Two parallel rails form the backbone of a robot's panel gripper and carry a sprung pad at each end. Positions are from a rail's middle: x along, y across.

- Hub plate: M8 threads below, at x = ±70 and ±120.
- Guide bushings: Ø36, at x = ±302 and ±374, with M5 screws at y = ±25.
- Cross bars: M8 from below, at x = ±338, y = ±20.
- One rail also carries a valve block (M4 at x = 187 and 277, y = 15), a hose clamp at x = -195 (two M6, 40 apart, at 45°) and hangers on its inner edge (M5 at x = ±192, ±256).
- Each end carries 150 N at x = ±338; the hub plate supports the rail to x = ±136. Sag below 0.3 mm.
- Light, as it counts against payload. 800 a year.

A flat bar is all the shape this needs: 6061-T6, 69.85 x 19.05 mm, sawn to 796 mm, then bored, drilled and tapped.

Stiffness is ample. The load sits 202 mm beyond the hub plate, and 150 N x 202³ / (3 x 69,000 x 40,200) = 0.15 mm.

The width comes from the bushings: M5 threads at ±25 mm need metal outside them, and 4.5 mm remain between thread and bore. The length leaves 6 mm beyond the outer bores.

The M8 heads for the hub plate are sunk, so the top stays flat for valves and hoses. Both rails get the same holes, although only one carries the valve block and hangers. That leaves one part to make and stock. The outer edge has two more M5 threads.

CAD program (CadQuery, mm):

```python
"""Rail."""

import math
import cadquery as cq

LEAD = 0.5
PITCH = {3: 0.5, 4: 0.7, 5: 0.8, 6: 1, 8: 1.25, 10: 1.5, 12: 1.75, 16: 2}
TAP_DRILL = {3: 2.5, 4: 3.3, 5: 4.2, 6: 5, 8: 6.8, 10: 8.5, 12: 10.2, 16: 14}
CLEARANCE = {3: 3.4, 4: 4.5, 5: 5.5, 6: 6.6, 8: 9, 10: 11, 12: 13.5, 16: 17.5}
COUNTERBORE = {3: 6.5, 4: 8, 5: 10, 6: 11, 8: 15, 10: 18, 12: 20, 16: 28}
CLAMP_SCREWS = [(-20, 0), (20, 0)]
EDGE_BREAK = 0.3  # chamfer round the top and the underside, as the rail is too long for the tumbler
RAIL = (796, 69.85, 19.05)
STATION_X = 338
ROD_SPACING = 72
RAIL_SCREWS = [(x, 0) for x in (-120, -70, 70, 120)]
RAIL_SCREW_GRIP = 10
BUSH_D = 36
ROD_XS = (-ROD_SPACING / 2, ROD_SPACING / 2)
RAIL_BUSHES = [(side * STATION_X + x, 0) for side in (-1, 1) for x in ROD_XS]
BUSH_SCREWS = [(x, y) for x, _ in RAIL_BUSHES for y in (-25, 25)]
CROSS_BAR_SCREWS = [(x, y) for x in (-STATION_X, STATION_X) for y in (-20, 20)]
RAIL_CLAMP_AT = cq.Location((-195, 0, 0), (0, 0, 1), 45)
MANIFOLD_AT = (232, 23)
MANIFOLD_SCREWS = [(MANIFOLD_AT[0] + x, MANIFOLD_AT[1] - 8) for x in (-45, 45)]
HANGER_THICK = 6.35


def edge_tap(size, length, grip, x, side):
    """A blind tapped hole in a long edge, drilled three pitches deeper than its thread. side: 1 for +Y, -1 for -Y."""
    r, core = size / 2, TAP_DRILL[size]
    thread = math.ceil(length - grip + 2 * PITCH[size])
    depth = thread + 3 * PITCH[size]
    profile = [(0, 0), (r, 0), (r, thread), (core / 2, thread), (core / 2, depth), (0, depth + 0.3 * core)]
    return (
        cq.Workplane("XY")
        .polyline([(u, -side * v) for u, v in profile])
        .close()
        .revolve(360, (0, 0, 0), (0, 1, 0))
        .translate((x, side * RAIL[1] / 2, RAIL[2] / 2))
    )


clamp_points = [(RAIL_CLAMP_AT * cq.Location((x, y, 0))).toTuple()[0][:2] for x, y in CLAMP_SCREWS]

rail = (
    cq.Workplane("XY")
    .box(*RAIL, centered=(True, True, False))
    .edges("#Z")
    .chamfer(EDGE_BREAK)
    .faces(">Z")
    .workplane(origin=(0, 0, RAIL[2]))
    # bush seats, with their lead on the underside
    .pushPoints(RAIL_BUSHES)
    .hole(BUSH_D)
    .faces("<Z")
    .edges("%CIRCLE")
    .chamfer(LEAD)
)

rail = (
    rail.faces(">Z")
    .workplane(origin=(0, 0, RAIL[2]))
    # clearance holes, with their counterbores
    .pushPoints(RAIL_SCREWS)
    .cboreHole(CLEARANCE[8], COUNTERBORE[8], RAIL[2] - RAIL_SCREW_GRIP)
    # tapped holes right through
    .pushPoints(BUSH_SCREWS)
    .hole(5)
    .pushPoints(CROSS_BAR_SCREWS)
    .hole(8)
    .pushPoints(clamp_points)
    .hole(6)
    .pushPoints(MANIFOLD_SCREWS)
    .hole(4)
)

for x in (198, 250):
    rail = rail.cut(edge_tap(5, 8, 0, x, -1))
for x in (-256, -192, 192, 256):
    rail = rail.cut(edge_tap(5, 16, HANGER_THICK, x, 1))

result = rail
```
